We need the piece that carries a leg brace's strut round behind a ski boot to a ball joint. 150 a year.

Put the datum at the ball's centre: x to the rear along the joint's shank, y toward the leg, z up.
- Strut: a tube of 36 × 10 mm with 4 mm corners. Its end is at (-5, -85, 23) and it heads along (0.59, 0.19, -0.78). Its wide side lies along (0.80, -0.01, 0.60). It can reach as far into your piece as you need.
- Ball joint: a rod end with a female M6 thread along x. Its end face is at x = 30 and 13 mm across. An M6 × 16 button-head screw, head 10.5 mm, must go in from behind.
- A 1.5 mm safety cord is tied on close below the joint's shank.

The boot pushes on the ball with up to 150 N along x. Expect snow, knocks and -20 °C. Mass counts, since it swings with the foot.

The strut arrives 85 mm to the side of the ball and has to turn by about 80° to run across behind it, in little room. The path I draw bends 28° at a radius of 72 mm and then 95° at 28 mm. Sintered PA12 takes such a curve directly and can be hollow.

The force passes √(85² + 23²) = 88 mm from the tube's end, where 150 N gives 150 × 0.088 = 13.2 N m, so the section is stouter than the tube: 39 × 15 mm. Three chambers of 9.4 × 10.6 mm lighten it, and the two walls between them tie its broad faces together. The chambers open into the tube's socket, which lets the powder out.

The socket is 26 mm deep with 0.1 mm for glue all round. Its wall thins to about 0.9 mm just inside the mouth's lead-in, so stiffness changes gradually.

At the other end a 16 mm boss meets the rod end at x = 30. The screw's head seats at 36.5, down an 11.2 mm bore from behind. An eye with a 3 mm hole takes the cord.

The model, in build123d:

```python
"""Strut end. It takes the tube in a socket and curls round the heel in three chambers. Built round the rod end's ball, with x along the joint's shank; the result is then turned about the ball, so that its y runs from the socket to the tip."""

import math
from build123d import *

THIGH_ANGLE, SHANK_ANGLE = 50, -64
LEG_Y = 110
STRUT_W = 36
STRUT_T = 10
STRUT_R = 4
STRUT_START = 138
STRUT_Z = 29.6
STRUT_BENDS = [(59, 25, 12, 400), (92, 0, 0, 0)]  # feed, turn, bend, radius
HEEL_BENDS = [(2, 120, 28, 72), (10, -105, 95, 28), (2, 0, 0, 0)]  # no tube takes these curves, so they belong to the strut end
HEEL_W, HEEL_T, HEEL_R = 39, 15, 6.5
HEEL_CHAMBER, HEEL_PITCH, HEEL_SKIN = (9.4, 10.6, 3.4), 12, 1.6
HEEL_SOCKET, HEEL_LIP = 26, 0.9  # the socket for the tube
HEEL_SEAM = (18, 0.8, 0.4)  # beyond the last curve: distance, width, depth
GLUE_GAP, LEAD_IN = 0.1, 0.6
BALL_AT = (149, LEG_Y, -364)
LINK_LEAN = 6
ROD_END_LONG = 30
LINK_BOSS_D, LINK_SEAT = 16, 36.5
LANYARD_D, LANYARD_LUG = 1.5, (38, 0, -10)  # the safety cord's thickness, and the place of its eye
STRUT_END = [(62, 0, 37, 13.5), (59, 20, 35, 13), (56.5, 28, 27, 11), (55.5, 31, 14, 8)]  # from the ball: x, y, height, thickness


def sin(angle):
    return math.sin(math.radians(angle))


def cos(angle):
    return math.cos(math.radians(angle))


def radial(angle, offset=0):
    """The plane along the knee axis at that angle, moved sideways by offset."""
    return Plane((-offset * sin(angle), 0, offset * cos(angle)), (cos(angle), 0, sin(angle)), (-sin(angle), 0, cos(angle)))


def bore(place, d, depth):
    """A round hole that runs from place along its -z."""
    return Solid.make_cylinder(d / 2, depth, Plane(place * Pos(0, 0, -depth)))


def along_its_chord(part, frame):
    """A curved piece in the frame in which it takes the least room in the powder bed."""
    with BuildPart() as laid:
        add(part.moved(frame.inverse()))
    return laid.part


ARM = {"thigh": radial(THIGH_ANGLE).location, "shank": radial(SHANK_ANGLE).location * Rot(180, 0, 0)}
LINK = Pos(BALL_AT) * Rot(0, LINK_LEAN, 0)


def bent_legs(start, bends):
    """Each leg of a bent bar as (place of its start, feed, axis of the bend, angle), and the place of its end. z heads along the bar; the first bend goes toward x until a turn."""
    place, toward, legs = start, 0, []
    for feed, turn, angle, radius in bends:
        toward, end = toward + turn, place * Pos(0, 0, feed)
        pivot = end * Rot(0, 0, toward) * Pos(radius, 0, 0)
        legs.append((place, feed, Axis(pivot.position, Plane(pivot).y_dir), angle))
        place = pivot * Rot(0, angle, 0) * Pos(-radius, 0, 0) * Rot(0, 0, -toward)
    return legs, place


def bent_bar(section, start, bends):
    with BuildPart() as bar:
        for place, feed, axis, angle in bent_legs(start, bends)[0]:
            extrude(section.moved(place), amount=feed, dir=Plane(place).z_dir)
            if angle:
                revolve(section.moved(place * Pos(0, 0, feed)), axis, angle)
    return bar.part


STRUT_PLACE = ARM["shank"] * Plane((STRUT_START, 0, STRUT_Z), (0, -1, 0), (1, 0, 0)).location
STRUT_TIP = LINK.inverse() * bent_legs(STRUT_PLACE, STRUT_BENDS)[1]
HEEL_TIP = bent_legs(STRUT_TIP, HEEL_BENDS)[1]
HEEL_FRAME = Rot(17, 37, -45)  # y runs from the socket to the tip


def heel_section(wall=0):
    with BuildSketch() as section:
        RectangleRounded(HEEL_T - 2 * wall, HEEL_W - 2 * wall, HEEL_R - wall)
    return section.sketch


def tube_section(grow, depth):
    """The strut's outline, grown by that much, at that depth behind its tip."""
    with BuildSketch(Plane(STRUT_TIP).offset(-depth)) as section:
        RectangleRounded(STRUT_T + 2 * grow, STRUT_W + 2 * grow, STRUT_R + grow)
    return section.sketch


def strut_end_tip(wall):
    """The rounded fitting behind the boot; with wall, what lies that far inside it."""
    root, seam, beyond = [heel_section(slim + wall * share).moved(HEEL_TIP * Pos(0, 0, along)) for along, slim, share in ((0, 0, 1.8), (HEEL_SEAM[0], 0.6, 1.5), (HEEL_SEAM[0] + 8, 0.8, 1.35))]
    with BuildPart() as tip:
        add([seam, beyond])
        for x, y, height, thickness in STRUT_END[:3 if wall else None]:
            with BuildSketch(Plane((x, y - wall, 0), (-1, 0, 0), (0, 1, 0))):
                RectangleRounded(thickness - 2.2 * wall, height - 2.4 * wall, min(HEEL_R - 1, thickness / 2 - 0.5) - 1.1 * wall)
        loft()
        loft([root, seam])
    return tip.part


with BuildSketch() as chambers:
    with GridLocations(0, HEEL_PITCH, 1, 3):
        RectangleRounded(*HEEL_CHAMBER)
with BuildSketch(Plane(HEEL_TIP).offset(HEEL_SEAM[0])) as seam:
    Rectangle(2 * HEEL_T, 2 * HEEL_W)
    add(heel_section(0.6 + HEEL_SEAM[2]), mode=Mode.SUBTRACT)
with BuildPart() as end:
    add([bent_bar(heel_section(), STRUT_TIP, HEEL_BENDS), strut_end_tip(0)])
    loft([heel_section().moved(STRUT_TIP), tube_section(HEEL_LIP + GLUE_GAP, HEEL_SOCKET)])
    extrude(tube_section(GLUE_GAP, 0), amount=-HEEL_SOCKET, mode=Mode.SUBTRACT)
    loft([tube_section(0, HEEL_SOCKET - LEAD_IN), tube_section(LEAD_IN, HEEL_SOCKET)], mode=Mode.SUBTRACT)
    add([bent_bar(chamber, STRUT_TIP, HEEL_BENDS) for chamber in chambers.faces()], mode=Mode.SUBTRACT)
    add(strut_end_tip(HEEL_SKIN) - bore(Rot(0, -90, 0), LINK_BOSS_D - 1, 2 * LINK_SEAT), mode=Mode.SUBTRACT)
    extrude(seam.sketch, amount=HEEL_SEAM[1], mode=Mode.SUBTRACT)
    # boss of the rod end, and the lanyard's eye under it
    revolve(Face(Wire.make_polygon([(ROD_END_LONG, 0, 0), (ROD_END_LONG, 0, 6.5), (ROD_END_LONG + 5, 0, LINK_BOSS_D / 2), (STRUT_END[0][0], 0, LINK_BOSS_D / 2), (STRUT_END[0][0], 0, 0)])), Axis.X)
    with Locations(LANYARD_LUG):
        Cylinder(3.8, 3, rotation=(90, 0, 0))
        Cylinder(LANYARD_D, 3, rotation=(90, 0, 0), mode=Mode.SUBTRACT)
    with Locations(Pos(STRUT_END[0][0] + 10, 0, 0) * Rot(0, 90, 0)):
        CounterBoreHole(3.2, 5.6, STRUT_END[0][0] + 10 - LINK_SEAT, 2 * ROD_END_LONG)

result = along_its_chord(end.part, HEEL_FRAME)
```
